On a drone's landing gear, each leg stands on a skid. Two halves clamp the tubes together where they meet; design one half, preferably the same for both sides.

Datum: the point on the skid's axis under the leg. x runs along the skid, y up the leg, and the halves part at z = 0.
- Skid: tube 15 mm outside, 1 mm wall, with 5.5 mm holes along z at x = ±10.5.
- Leg: tube 20 mm outside, 1 mm wall, from y = 9 up, with a 5.5 mm hole along z at y = 20.
- Screws: thread-forming, 2.5 x 14 mm.
- Loads: about 610 N along the leg in a level landing. A landing on one end of the skid puts about 35 N m on the joint, about z.
- Wet grass, grit and knocks.
- 2,000 halves a year.

No screw holds the halves together below the skid, so 35 N m could force its seat open. The tubes' holes are therefore used. Each half, moulded in PA6-GF30, has three pegs 5.2 mm across and 2.2 mm long, one for the leg and two for the skid. The skid's pegs are 21 mm apart, and if those of both halves carry it all, each takes 35,000 / (21 x 2) = 830 N. That is about 45 MPa of shear, close enough to the material's limit to need a test. The pegs are cored 2 mm so that they don't sink.

Two ears carry one screw each. One has a clearance hole and the other a pilot, so a second half turned round fits the first, and one mould does for both.

The parting face lies 0.15 mm back, which leaves a 0.3 mm gap to squeeze. The leg's seat is also 0.15 mm deeper up to y = 23.5. The half therefore bears on the leg only at its top band and on the skid at its foot, and the screws between them grip both tubes.

The model, in build123d:

```python
"""Tee half."""

import math
from build123d import *

DRAFT = 1
PEG_H = 2.2
EAR_D = 7
EAR_H = 7
SCREW_CLEAR = 2.8
SCREW_PILOT = 2
CLAMP_GAP = 0.3
LEG_D = 20
SKID_D = 15
LEG_WALL = 1
TEE_L, TEE_H, TEE_WALL, TEE_SEAT, TEE_EAR = 31, 29, 2.3, 9, (14.8, 17)
TEE_PEG_Y = 20
TEE_PEG_X = 10.5
TEE_PEG_D = 5.2
TEE_PEG_CORE = 2
TEE_RELIEF, TEE_BAND_Y = 0.15, 23.5  # the leg's seat is deeper below this band, so that the screws squeeze the skid too


def tan(degrees):
    return math.tan(math.radians(degrees))


def pin(d, z0, z1, draft=DRAFT):
    """A drafted round that is d across at z0 and narrows toward z1."""
    plane = Plane((0, 0, z0), z_dir=(0, 0, math.copysign(1, z1 - z0)))
    return Solid.make_cone(d / 2, d / 2 - abs(z1 - z0) * tan(draft), abs(z1 - z0), plane)


def tee_outside():
    """Half a tee as a solid: the skid lies along x, the leg along y, and the parting at z = 0."""
    skid, leg = SKID_D / 2 + TEE_WALL, LEG_D / 2 + TEE_WALL
    with BuildPart() as outside:
        with BuildSketch():
            Polygon((-TEE_L / 2, 0), (TEE_L / 2, 0), (TEE_L / 2 - 0.2, skid), (0.2 - TEE_L / 2, skid), align=None)
        revolve(axis=Axis.X)
        with BuildSketch():
            Polygon((0, 0), (skid - 1, 0), (leg, TEE_SEAT - 2), (leg, TEE_H - 0.3), (0, TEE_H), align=None)
        revolve(axis=Axis.Y)
        with BuildSketch():
            with Locations((0, TEE_EAR[1])):
                SlotCenterToCenter(2 * TEE_EAR[0], EAR_D)
        extrude(amount=EAR_H, taper=DRAFT)
        split(bisect_by=Plane.XY.offset(CLAMP_GAP / 2))
        with Locations(TEE_EAR):
            Hole(SCREW_CLEAR / 2, EAR_H + 1)
        with Locations((-TEE_EAR[0], TEE_EAR[1])):
            add(pin(SCREW_PILOT - 0.05, EAR_H + 1, -1, -0.5), mode=Mode.SUBTRACT)
    return outside.part


def tee_inside():
    with BuildPart() as inside:
        Cylinder(SKID_D / 2, TEE_L + 8, rotation=(0, 90, 0))
        with BuildSketch():
            Polygon((0, 1), (SKID_D / 2 - 2, 1), (LEG_D / 2 - LEG_WALL, TEE_SEAT - 0.05), (LEG_D / 2, TEE_SEAT), (LEG_D / 2, TEE_H + 4), (0, TEE_H + 4), align=None)
        revolve(axis=Axis.Y)
        with BuildSketch(Plane.ZX.offset(TEE_SEAT)):
            with Locations((TEE_RELIEF, 0)):
                Circle(LEG_D / 2)
        extrude(amount=TEE_BAND_Y - TEE_SEAT)
        for at, seat in (((0, TEE_PEG_Y), LEG_D / 2), ((TEE_PEG_X, 0), SKID_D / 2), ((-TEE_PEG_X, 0), SKID_D / 2)):
            with Locations(at):
                add(pin(TEE_PEG_D + 0.03, seat + 0.5, seat - PEG_H, 2), mode=Mode.SUBTRACT)
                add(pin(TEE_PEG_CORE, seat - PEG_H, seat, 2))
    return inside.part


with BuildPart() as tee:
    add(tee_outside())
    add(tee_inside(), mode=Mode.SUBTRACT)

result = tee.part
```
